Between a feeder's hopper and the hollow iron head below it, a floor must carry up to 1 kN of dry mix and let it fall only into the head's funnel; 150 are needed a year. The head's top is 383 mm across, with a central shaft of 39.9 mm and a funnel mouth 76 mm wide along an arc of 130 mm radius from -5° to 85°. A sheet cone of 180 mm inside radius stands on the floor, four 5 mm tabs hang from its edge down the outside of the head, and agitator arms sweep abrasive mix round, 5.4 mm above it.

Strength asks little: 1 kN spread over the floor, which rests on the head's rim and centre, bends the plate with a few megapascals. Abrasion and welding decide. A 5 mm plate of S235 leaves metal to wear and takes the cone and tabs without much distortion.

The disc is 394 mm across, so it covers the head's rim and the tops of the tabs outside it. The central hole of 42 mm clears the shaft by 1 mm, narrow enough for a gasket above to close.

The feed slot is 65 mm wide on an arc of 125 mm radius. It lies wholly inside the funnel's mouth, so mix drops past the head's edge without settling on a ledge. Everything is one flat outline, laser cut, then welded and painted with the cone.

CAD program (CadQuery, mm):

```python
"""Hopper floor. Shuts the head's hollow; the agitator sweeps it into the funnel."""

import math

import cadquery as cq

POCKET_R = 130
TIP_D = 40
FILL_FROM = -5
FILL_TO = 85
FILL_W = 60
HEAD_R = 192
HOPPER_FLOOR = 5
TAB_T = 5


def polar(r, angle):
    a = math.radians(angle)
    return r * math.cos(a), r * math.sin(a)


def fill_slot(r, width):
    inner, outer = r - width / 2, r + width / 2
    middle = (FILL_FROM + FILL_TO) / 2
    return (
        cq.Workplane("XY")
        .moveTo(*polar(inner, FILL_FROM))
        .threePointArc(polar(inner, middle), polar(inner, FILL_TO))
        .tangentArcPoint(polar(outer, FILL_TO), relative=False)
        .threePointArc(polar(outer, middle), polar(outer, FILL_FROM))
        .tangentArcPoint(polar(inner, FILL_FROM), relative=False)
        .close()
        .extrude(HOPPER_FLOOR)
    )


result = (
    cq.Workplane("XY")
    .circle(HEAD_R + TAB_T)
    .circle((TIP_D + 2) / 2)
    .extrude(HOPPER_FLOOR)
    .cut(fill_slot(POCKET_R - 5, FILL_W + 5))
)
```
